A driverless sweeper must see the ground close behind it before it sets its bin down. This part houses a depth camera on the flat, upright rear panel.

Datum: the centre of a 20 mm cable hole in the panel.

- Camera: 64 × 19 × 13 mm, with three lenses in a row 49 mm long. It looks down and outward, 24° off the vertical.
- Panel: 4 mm thick, with clearance holes for 4.2 mm tapping screws 44 mm either side and 4 mm up. Screws come from inside the panel.
- Room: other sensors begin 55 mm below, and a charging plate 49 mm above.
- The camera goes in from the panel side and is glued.
- Rain, sun and hose water; painted like the bodywork.
- No load but a careless hand.

100 a year.

The camera's direction sets the shape. The pod is a wedge, 8 mm deep at its top edge and 45 mm at the bottom, where a face leaning 24° carries the camera behind a 56 × 13 mm window. Because that face looks down, falling rain misses the lenses. But the face also drops 20 mm from its outer edge to the panel, so water off the sloping back creeps round a plain edge and over them. A drip lip along that edge sheds it. The lip is 2 mm thick and 4 mm deep; the face falls 1 mm within that thickness, so the tip hangs 3 mm below the face behind it. At 68 mm long it passes the window by 6 mm at each end, and it lies about 80° off the lenses' axis, out of their view.

The footprint is 78 mm high and tapers from 142 mm at the bottom to 102 at the top. It stays within 39 mm of the hole each way and so clears its neighbours.

The shell is 2.5 mm thick and open toward the panel for the camera and its cable. Past a dry rim, hose water gets in behind the camera and through the cable hole. So the rim is bedded on the panel in neutral-cure silicone, and the camera's glue runs right round the window. Any water that still gets in drains through a notch in the bottom rim, 5 mm wide and 3 mm high, which is kept free of silicone. A mere gap in the silicone wouldn't drain, as the screws draw the rim flat onto the panel. The notch lies under one of the screw bosses, 44 mm to the side of the cable hole, so a jet from straight below misses the hole and breaks on the boss. Two 11 mm bosses inside take the screws in 3.3 mm holes, 12 mm deep. A 13 mm screw through the 4 mm panel bites 9 mm, and no head shows outside.

At 100 a year, a leaning window and inside bosses would need a costly mould. PA12 printed from powder needs none, is tough, and takes paint.

The model, in build123d:

```python
"""Rear pod. The origin is the cable hole's centre on the panel's outer face; y points up, and z out of the panel."""

import math
from build123d import *

REAR_POD = (78, 102, 142, 46)
POD_SCREWS = [(-44, 4), (44, 4)]
POD_WALL = 2.5
PILOT = 3.3  # for tapping screws 4.2
DRIP_LIP = (68, 2, 4)  # length, thickness and depth
DRAIN = (5, 3)  # width and height of the notch in the rim; no sealant here


def plane(axis, at):
    """The sketch plane across an axis. Points on it are (y, z) across X, (x, z) across Y and (x, y) across Z."""
    return {"X": Plane.YZ.offset(at), "Y": Plane.XZ.offset(-at), "Z": Plane.XY.offset(at)}[axis]


def outline(corners):
    """A sketch through corners (u, v) or (u, v, radius); a list among them is a spline."""
    runs = [c if isinstance(c, list) else [c[:2]] for c in corners]
    with BuildSketch(mode=Mode.PRIVATE) as sketch:
        with BuildLine():
            for run, following in zip(runs, runs[1:] + runs[:1]):
                if len(run) > 1:
                    Spline(*run)
                Line(run[-1], following[0])
        make_face()
        for u, v, radius in (c for c in corners if isinstance(c, tuple) and len(c) == 3):
            fillet(sketch.vertices().sort_by_distance((u, v, 0))[0], radius)
    return sketch.sketch


def rect(u0, u1, v0, v1, radius=0):
    return [(u, v, radius) if radius else (u, v) for u, v in ((u0, v0), (u1, v0), (u1, v1), (u0, v1))]


def circles(centres, diameter):
    with BuildSketch(mode=Mode.PRIVATE) as sketch:
        with Locations(*centres):
            Circle(diameter / 2)
    return sketch.sketch


def pad(axis, start, end, shape, mode=Mode.ADD):
    """Extrudes a sketch, or an outline's corners, along an axis."""
    sketch = outline(shape) if isinstance(shape, list) else shape
    return extrude(plane(axis, min(start, end)) * sketch, abs(end - start), dir={"X": Axis.X, "Y": Axis.Y, "Z": Axis.Z}[axis].direction, mode=mode)


def pocket(axis, start, end, shape):
    pad(axis, start, end, shape, Mode.SUBTRACT)


def trim(axis, shape, reach=2000):
    pad(axis, -reach, reach, shape, Mode.INTERSECT)


def boss(axis, start, end, diameter, centres=((0, 0),)):
    pad(axis, start, end, circles(centres, diameter))


def holes(axis, start, end, diameter, centres=((0, 0),)):
    pocket(axis, start, end, circles(centres, diameter))


def blend(axis, sections, mode=Mode.ADD, ruled=True):
    """Lofts through (place on the axis, corners)."""
    loft([(plane(axis, at) * outline(corners)).face() for at, corners in sections], ruled=ruled, mode=mode)


def inset_corners(corners, gap, closed=True):
    """The corners of straight lines moved to their left."""
    points, moved = [Vector(*c[:2]) for c in corners], []
    for k, point in enumerate(points):
        before, after = (point - points[k - 1]).normalized(), (points[(k + 1) % len(points)] - point).normalized()
        before, after = (after if k == 0 and not closed else before), (before if k == len(points) - 1 and not closed else after)
        shift = Vector(-before.Y - after.Y, before.X + after.X) * (gap / (1 + before.dot(after)))
        moved.append((point.X + shift.X, point.Y + shift.Y, before.cross(after).Z))
    return moved


def centred(width, height, radius=0, at=(0, 0)):
    return rect(at[0] - width / 2, at[0] + width / 2, at[1] - height / 2, at[1] + height / 2, radius)


POD_FACE = 24  # how far the camera's face leans back, in degrees


def pod_body(size, inset, below):
    length, narrow, wide, height = size
    lean = math.tan(math.radians(POD_FACE))
    with BuildPart(mode=Mode.PRIVATE) as body:
        base = [(-wide / 2, -length / 2), (wide / 2, -length / 2), (narrow / 2, length / 2), (-narrow / 2, length / 2)]
        blend("Z", [(z, [(u, v, 14 - inset) for u, v, _ in inset_corners(base, z * lean + inset / math.cos(math.radians(POD_FACE)))]) for z in (-below, height)])
        ridge = [(-length, -20), (length, -20), (length, 5), (length / 2, 5), (height * lean + 12 - length / 2, height - 1), (-length, height - 1)]
        trim("X", [(u, v, 20 - inset) if k == 4 else (u, v) for k, (u, v, _) in enumerate(inset_corners(ridge, inset))], 200)
    return body.part


def pod_eye(size):
    """The camera's place behind the window of a pod."""
    return Pos(0, 23 * math.tan(math.radians(POD_FACE)) - size[0] / 2, 23) * Rot(90 - POD_FACE, 0, 0) * Pos(0, 0, -POD_WALL)


size = REAR_POD
below = 0

with BuildPart() as shell:
    add(pod_body(size, 0, below))
    add(pod_body(size, POD_WALL, below + 1), mode=Mode.SUBTRACT)
    extrude(pod_eye(size) * outline(centred(56, 13, 4)), POD_WALL + 1, both=True, mode=Mode.SUBTRACT)
    (length, thickness, depth), top = DRIP_LIP, size[3] - 1
    edge = top * math.tan(math.radians(POD_FACE)) - size[0] / 2  # the outer edge of the camera's face
    pad("X", -length / 2, length / 2, rect(edge - depth, edge + POD_WALL, top - thickness, top))
    pocket("Z", 0, DRAIN[1], centred(DRAIN[0], 10, 0, (POD_SCREWS[1][0], -size[0] / 2)))  # under a boss, well to the side of the cable hole
    if not below:
        with BuildPart():
            boss("Z", 0, size[3], 11, POD_SCREWS)
            add(pod_body(size, 1, 0), mode=Mode.INTERSECT)
        holes("Z", 0, 12, PILOT, POD_SCREWS)

result = shell.part
```
